- Floor plate of a guarded pneumatic foot pedal valve; it carries the valve and its hood. 3,000 a year.
- Datum: middle of the rear edge, x across, y toward the operator.
- Hood: footprint 145 × 170 mm, M4 screws at x ±62, y 10 and 160. The same screws hold four rubber feet, 5 mm high.
- Valve: sits flat on the plate, with M5 screws at (-17.5, 14.5) and (±30, 96.5). Their heads hang 2.75 mm below the plate and must stay off the floor.
- Load: 450 N down at y 164.5, brought in through the valve.
- Mass no more than 450 g.
- Workshop floor with dust and oil.

The hood's footprint sets the outline, 145 × 170 mm, so the job is to choose a gauge. The valve's load reaches the feet only by bending the plate, and on 5 mm feet just 2.25 mm is free under the screw heads.

At 2 mm the plate weighs about 384 g. At 3 mm it would weigh 576 g, over the limit. I therefore keep 2 mm and use S355 for its yield strength. I estimate about 2 mm of sink at about 210 MPa, with higher peaks near the valve's mounting. The rubber feet give too: the front pair takes about 230 N each and squashes by some 0.8 mm, which lowers the front M5 heads by about 0.5 mm more. That makes 2.5 mm against 2.25 mm, so on 5 mm feet the heads touch the floor under full load. I therefore ask the feet's designer for feet 7 mm high, with the recess for the M4 heads 2 mm deeper so that the same screws fit. That frees 4.25 mm. The taller rubber squashes by some 1.4 mm, which lowers the front M5 heads by about 0.8 mm; with the plate's sink that makes 2.8 mm, and about 1.5 mm is left. The plate is the same for either height. The sink and the peaks must still be tested.

Laser cutting needs no tool, and powder coat protects the plate. The corners have a 4 mm radius. Holes are 4.5 mm for M4 and 5.5 mm for M5; three more 4.5 mm holes are spare.

The model, in CadQuery:

```python
"""Base."""

import cadquery as cq

WIDTH, LENGTH = 145, 170
BASE_T, BASE_R = 2, 4
CORNER_X, CORNER_Y = 62, 10
CORNERS = [(x, y) for y in (CORNER_Y, LENGTH - CORNER_Y) for x in (-CORNER_X, CORNER_X)]
SPARE_HOLES = [(-41, 45), (41, 45), (0, 156)]  # unused with this valve
M4_CLEAR = 4.5
M5_CLEAR = 5.5
BLOCK_L = 112
END = BLOCK_L / 2
VALVE_Y = 32
PITCH = 17.5
MOUNT_X = 17.5
MOUNTS = [(-MOUNT_X, -PITCH), (-MOUNT_X, PITCH), (MOUNT_X, 0)]
EAR_X = 30
EAR_Y = 8.5
BLOCK_SCREW = (MOUNTS[0][0], VALVE_Y + MOUNTS[0][1])
EAR_SCREWS = [(x, VALVE_Y + END + EAR_Y) for x in (-EAR_X, EAR_X)]
BASE_HOLES = [(M4_CLEAR, CORNERS + SPARE_HOLES), (M5_CLEAR, [BLOCK_SCREW, *EAR_SCREWS])]

base = (
    cq.Workplane("XY")
    .box(WIDTH, LENGTH, BASE_T, centered=(True, False, False))
    .edges("|Z")
    .fillet(BASE_R)
)
for d, places in BASE_HOLES:
    holes = cq.Workplane("XY").pushPoints(places).circle(d / 2).extrude(BASE_T)
    base = base.cut(holes)

result = base
```
